This is the port half of an unmanned aircraft's hollow tail boom, which parts on the centre plane. Lengths run aft from the boom's front joint, heights from a level line 133 mm below the crown there. At the front it is 167 mm wide, from 66 below the line to 133 above; at the rear, 844 aft, 109 wide, from 55 to 131 above. Frames are bonded in at 0, 290, 530 and 680 mm and at the end. A 14.3 mm tail-spar sleeve, sloping 35° down and outward, leaves the side 700 aft and 84 up, a servo's output 781 aft and 69 up. The servos are reached from above, 70 mm to each side of the centre, from 660 to the end. Underneath, a 6 mm vent leaves 90 out and 245 aft, an antenna lead 65 out and 665 aft. Each tail panel lifts up to 50 N. Forty a year, outdoors.

Strength hardly matters here: 100 N from both panels, 0.7 m behind the joint, is 70 N·m. With some 500 mm² of skin above and below, 199 mm apart, that is under 1 MPa. What I need is a smooth, light shell that holds its form between frames, so I form it from PC-ABS sheet with a 2 mm wall.

Splitting the boom on its centre plane lets each half draw sideways off a plain tool, because the section narrows both upward and downward from its widest line. A router then trims the edges and cuts the openings. The sleeve gets a slot of 18 × 28 mm and the servo's output one of 12 × 16, both with 4 mm corners, so that the parts inside can be lined up before they are glued. The half opening above is cut straight through to the rear edge. Its front corner has a 1 mm radius, from a 2 mm cutter, since a router can't cut a sharp one and the sheet could crack there; this still clears by 0.15 mm the square corner of the cover, which lies 0.4 mm inside the opening's edges. Two small holes underneath pass a vent and an antenna lead.

The model, in CadQuery:

```python
"""Port boom shell. x runs to port from the centre plane, z up from the level line, and y aft, with the front joint at y = 1400."""

import math
import cadquery as cq

SEAM = 0.09  # half of the glue line between two skins
BODY_WALL = 2.0
CHINE_Z = 20  # height of the boom's widest line at the front joint
BOOM_Y = 1400
END_Y = 2244
UPPER = [
    (200, 86, 0, 70, 72, 41, 25, 73), (320, 114, 0, 88, 90, 51, 25, 92), (420, 134, 0, 100, 103, 60, 25, 105),
    (510, 150, 0, 108, 112, 66, 26, 115), (650, 170, 0, 118, 121, 74, 50, 136), (790, 179, 3, 124, 128, 82, 76, 156),
    (900, 176, 30, 120, 133, 87, 81, 161), (1000, 167, 33, 100, 136, 89, 83, 164), (1100, 153, 20, 72, 138, 89, 83, 166),
    (1220, 135, 2, 40, 140, 89, 83, 167), (1300, 133, 0, 36, 142, 89, 83, 167), (1430, 133, 0, 36, 143, 89, 83, 167)]
LOWER = [
    (200, -62, 69, -36, 15), (320, -76, 87, -47, 15), (420, -86, 99, -54, 15), (510, -93, 108, -60, 14), (650, -101, 116, -68, -28),
    (790, -106, 121, -75, -69), (900, -108, 123, -78, -72), (1100, -108, 125, -79, -73), (1220, -100, 127, -72, -66),
    (1300, -87, 129, -62, -56), (1430, -60, 131, -45, -39)]
TAIL_END = (131, 105, 103, 109, 95, 88, 61, 55)  # crown; upper, middle and lower chine x and z; keel
DECK_COVER = (70, 2060)
DECK_CORNER = 1  # radius of the opening's front corner, from a 2 mm cutter
PORT_HOLE = 6.1
BOOM_VENT = (90, 1645)
LINK = 26
TAIL_ROOT, DROOP, TAIL_INCIDENCE = (131, 1993, 67.5), 35, 3
TAIL_HINGE = 187
TAIL_SPAR_Y = 107
VENTRAL_X = 65
WHIP_Y = 2065


def spot(place, x=0, y=0, z=0):
    return (place * cq.Location(cq.Vector(x, y, z))).toTuple()[0]


def along(rows, s):
    """The row at station s, on curves that pass through the given rows and never overshoot them."""
    rates = [[(v - u) / (b[0] - a[0]) for u, v in zip(a, b)] for a, b in zip(rows, rows[1:])]
    slopes = [rates[0], *([2 * p * q / (p + q) if p * q > 0 else 0 for p, q in zip(a, b)] for a, b in zip(rates, rates[1:])), rates[-1]]
    k = min(max(sum(r[0] <= s for r in rows) - 1, 0), len(rows) - 2)
    h = rows[k + 1][0] - rows[k][0]
    t = (s - rows[k][0]) / h
    return [(1 + 2 * t) * (1 - t) ** 2 * a + t * (1 - t) ** 2 * h * p + t * t * (3 - 2 * t) * b + t * t * (t - 1) * h * q
            for a, b, p, q in zip(rows[k], rows[k + 1], slopes[k], slopes[k + 1])][1:]


def steps(a, b, count):
    return [a + (b - a) * k / (count - 1) for k in range(count)]


def between(a, b, t):
    return tuple(u + (v - u) * t for u, v in zip(a, b))


def inset(line, s, wall):
    """The points of line(s), moved to their left by a wall measured square to the skin."""
    points, before, after = ([cq.Vector(*p) for p in line(s + d)] for d in (0, -1, 1))
    left = [cq.Vector(a.y - b.y, b.x - a.x).normalized() for a, b in zip(points, points[1:])]
    out = []
    for p, a, b, m, n in zip(points, before, after, [left[0], *left], [*left, left[-1]]):
        way = (m + n).normalized()
        slope = abs((b - a).dot(way)) / 2
        p = p + way * (wall * math.hypot(1, slope) / way.dot(m))
        out.append((p.x, p.y))
    return out


def crowned(crown, edge, s):
    return crown - (crown - edge) * (0.72 * s ** 2 + 0.28 * s ** 4)


def boom_row(y):
    crown, _, _, x, z, _, half = along(UPPER, BOOM_Y)
    keel, low_x, low_z, _ = along(LOWER, BOOM_Y)
    return between((crown, x, z, half, CHINE_Z, low_x, low_z, keel), TAIL_END, (y - BOOM_Y) / (END_Y - BOOM_Y))


def boom_line(y):
    """The port half of the boom at y, from the keel to the crown and a little past both."""
    crown, x, z, half, mid, low_x, low_z, keel = boom_row(y)
    belly = [(low_x * s, keel + (low_z - keel) * s * s) for s in steps(-1 / 9, 1, 11)]
    return belly + [(half, mid)] + [(x * s, crowned(crown, z, s)) for s in steps(1, -1 / 14, 16)]


def boom_section(y, wall):
    p = inset(boom_line, y, wall)
    return (
        cq.Workplane("XZ", origin=(0, y, 0))
        .spline(p[:11], parameters=list(range(11)))
        .lineTo(*p[11])
        .lineTo(*p[12])
        .spline(p[12:], parameters=list(range(16)))
        .lineTo(-22 - wall, p[-1][1])
        .lineTo(-22 - wall, p[0][1])
        .close()
        .val()
    )


def boom(wall=0.0):
    """The port half of the boom, or with a wall the room in it."""
    sections = [boom_section(y, wall) for y in (BOOM_Y - 20 - wall, END_Y + 20 + wall)]
    return cq.Workplane(obj=cq.Solid.makeLoft(sections, True))


TAIL = (
    cq.Location(cq.Vector(*TAIL_ROOT))
    * cq.Location(cq.Vector(0, 0, 0), cq.Vector(0, 1, 0), DROOP)
    * cq.Location(cq.Vector(0, 0, 0), cq.Vector(1, 0, 0), TAIL_INCIDENCE)
)


def boom_slots():
    """Where the tail spar and the servo's output pass through the boom's side."""
    slots = (spot(TAIL, -20.5, TAIL_SPAR_Y), 18, 28), (spot(TAIL, -25, TAIL_HINGE, -LINK), 12, 16)
    return [
        cq.Workplane("YZ", origin=(85, p[1], p[2])).rect(length, height).extrude(60).edges("|X").fillet(4)
        for p, length, height in slots
    ]


def boom_skin(x, y):
    """The point on the boom's belly at x and y."""
    _, _, _, _, _, low_half, low_z, keel = boom_row(y)
    return cq.Vector(x, y, keel + (low_z - keel) * (x / low_half) ** 2)


def belly_normal(x, y):
    """The outward normal of the belly, which points down."""
    normal = (boom_skin(x + 1, y) - boom_skin(x - 1, y)).cross(boom_skin(x, y + 1) - boom_skin(x, y - 1))
    return normal * math.copysign(1, -normal.z)


def boom_holes():
    """Places, directions and sizes of the holes for leads and for the vent."""
    return [
        (boom_skin(VENTRAL_X, WHIP_Y), cq.Vector(0, 0, -1), 4),
        (boom_skin(*BOOM_VENT), belly_normal(*BOOM_VENT), PORT_HOLE),
    ]


def make_boom_shell():
    opening = (  # runs on past the rear edge
        cq.Workplane("XY", origin=(0, DECK_COVER[1] + 100, 100))
        .rect(2 * DECK_COVER[0], 200)
        .extrude(100)
        .edges("|Z")
        .fillet(DECK_CORNER)
    )
    bounds = cq.Workplane("XY", origin=(SEAM, BOOM_Y + SEAM, -200)).box(
        200 - SEAM, END_Y - BOOM_Y - SEAM, 400, centered=False
    )
    shell = boom().cut(boom(BODY_WALL)).intersect(bounds).cut(opening)
    for slot in boom_slots():
        shell = shell.cut(slot)
    for point, way, d in boom_holes():
        drill = cq.Workplane(cq.Plane(origin=point, normal=way)).workplane(offset=-5).circle(d / 2).extrude(7)
        shell = shell.cut(drill)
    return shell


result = make_boom_shell()
```
